One wheel of our wheeled power station turns on this axle, and the axle is held by the two cheeks of a plastic fork. Take the wheel's middle as datum. The cheeks reach from 14 to 18 mm on each side and have 8.1 mm holes. Between them sit two 608 bearings with 8 mm bores, centred 5.75 mm to each side, and loose spacers. The axle slides in from one side, after the wheel is in place, and must then stay in by itself, yet come out again for a new wheel. The fork stands in a pocket that leaves 34 mm free on each side of the datum. It is screwed in there with wheel and axle already fitted, and its four screws are undone for a new wheel. The worst load is the whole 28.5 kg case on one wheel, 280 N, shared by both bearings. Road water and grit reach everything here. Two per case, 2,400 a year.

The axle is a headed pin, turned in one chucking from stainless 303 bar, so that it won't rust into the bearings. At 7.98 mm it slides through their 8 mm bores with hardly any play.

Each bearing puts 140 N on the axle, 16 − 5.75 = 10.25 mm from the middle of the nearest cheek. That bends it with 140 × 10.25 / 49.9 mm³ = 29 MPa, far below the steel's yield.

A head 12 mm across and 2 mm thick stops it at one cheek. At the other end, a groove 0.8 mm wide and 6 mm across takes a standard E-clip, which comes off for a new wheel. The fork must be out of its pocket first, since the axle is 41.2 mm long and can't slide clear of the wheel in there. The groove lies outside the cheek, where the axle carries no bending.

Head and groove are 36.2 mm apart, against 36 mm over the cheeks, so the clip goes on without force. The chamfered tip goes 3 mm past the start of the groove.

The model, in CadQuery:

```python
"""Axle. A headed pin with a groove for an E-clip; Z = 0 at the wheel's middle."""

import cadquery as cq

BEARING_BORE = 8
BEARING_W = 7
SPACER_L = 4.5
CHEEK_T = 4
CHEEK_IN = BEARING_W + 1.5 * SPACER_L + 0.25
AXLE_D, AXLE_HALF, AXLE_END, AXLE_HEAD, CLIP_GROOVE = BEARING_BORE - 0.02, CHEEK_IN + CHEEK_T + 0.1, 3, (12, 2), (6, 0.8)  # groove for DIN 6799 6


def turned(profile):
    """A piece of revolution about Z, from corners (r, z)."""
    return cq.Workplane("XZ").polyline(profile).close().revolve(360, (0, 0), (0, 1))


r, head, groove = AXLE_D / 2, AXLE_HEAD[0] / 2, CLIP_GROOVE[0] / 2
back, lip, tip = -AXLE_HALF - AXLE_HEAD[1], AXLE_HALF + CLIP_GROOVE[1], AXLE_HALF + AXLE_END

result = turned([(0, back), (head, back), (head, -AXLE_HALF), (r, -AXLE_HALF), (r, AXLE_HALF), (groove, AXLE_HALF), (groove, lip), (r, lip), (r, tip - 0.5), (r - 0.5, tip), (0, tip)])
```
